A pallet shuttle raises two flat bars by 40 mm through openings in its top. Fingers and scraps of wood must not get into the gap below a raised bar; design the guard that moves with it.

Datum: the bar's middle and its underside. The bar is 105 wide and 1,006 long. When it is up, the top of the surrounding covers is 38 below its underside. When it is down, the end walls have notches 101 wide, with their floors 40 below the underside. Under the bar, along its middle, are a 20 mm carrier plate, up to 970 long and already in place, and two round post heads, 45 across.

The guard carries no load except a push by hand. Two bars to a shuttle make 600 a year to guard.

A closed frame would shut round the folding tool. I split the guard lengthwise into two equal halves, 1,200 a year, each a long strip with both ends folded inward. They meet at the bar's ends with a 1 mm gap.

The strip is 38 mm deep. With the bar up it reaches just to the top of the covers; with the bar down it stays 2 mm above the notches' floors.

Together the halves are 95 mm wide and 1,004 long. That leaves 3 mm on each side in the notches, and 5 mm of bar overhanging each long side, where a weld can run. Inside they are 92 mm apart, well clear of the 45 mm post heads.

With only a hand's push to bear, 1.5 mm DC01 sheet is enough. It is laser-cut and needs two folds.

The part in CadQuery (millimetres):

```python
"""Bar apron. One of two halves, which meet at the bar's ends."""

import cadquery as cq

SEAM = 0.5
COVER = 2
BAR_L = 1006
THROW = 20
STROKE = 2 * THROW
# shuts the gap under a raised bar, out to its ends
APRON_W = 95
APRON_LENGTH = BAR_L - 2
APRON_H = STROKE - COVER
APRON_T = 1.5


def block(inset):
    """Half of the apron's outline as a solid block, with its sides set in."""
    return (
        cq.Workplane("XY", origin=(SEAM, 0, -APRON_H))
        .box(APRON_W / 2 - SEAM - inset, APRON_LENGTH - 2 * inset, APRON_H, centered=(False, True, False))
        .edges("|Z and >X")
        .fillet(2 * APRON_T - inset)
    )


apron = block(0).cut(block(APRON_T))

result = apron
```
